The load-bearing saddle of a lifting jack tilts on this pin at the nose of the lifting arm.

- The arm has two plates, each 15 mm thick and 64 mm apart inside, with 18 mm reamed holes in line.
- The saddle between them is 62 mm wide, has an 18.3 mm eye and swings through 90 degrees.
- Outer frame plates, 96 mm apart inside, pass close to the arm on both sides. Nothing may rub on them.
- The whole load of 68.7 kN comes down through the saddle.
- The pin may not turn in the arm or wander out. It goes in from one side, after the arm is painted.
- The jack is used in rain and dust. We build 1,500 a year, with one pin in each.

With only 1 mm between arm and frame on each side there is no room for a head or a circlip, so the pin holds itself by a press fit and ends flush: 94 mm long.

A tight fit along the whole length would have to be forced through both plates. I turn the shank to 17.95 mm, which slips through, and leave only the last 14 mm at 18.06 mm, to press into the near plate. Both ends have 1 mm chamfers.

The material is 42CrMo4 bar, zinc plated. Double shear is 68.7 kN / (2 × 253 mm²) = 136 MPa. Bending depends on how far the load gathers at the ends of the saddle's eye, close to the plates, so the pin is to be proved under overload.

The part in CadQuery (millimetres):

```python
"""Saddle pin."""

import cadquery as cq

TIGHT = 0.06  # interference of the land in the near plate's hole
PLATE = 15
ARM_IN = 32
ARM_OUT = ARM_IN + PLATE
SADDLE_PIN_D = 18
SADDLE_SHANK_D = 17.95
SADDLE_LAND = 14

result = (
    cq.Workplane("XY", origin=(0, 0, -ARM_OUT))
    .circle(SADDLE_SHANK_D / 2)
    .extrude(2 * ARM_OUT - SADDLE_LAND)
    .faces(">Z")
    .workplane()
    .circle((SADDLE_PIN_D + TIGHT) / 2)
    .extrude(SADDLE_LAND)
    .faces("<Z or >Z")
    .edges()
    .chamfer(1)
)
```
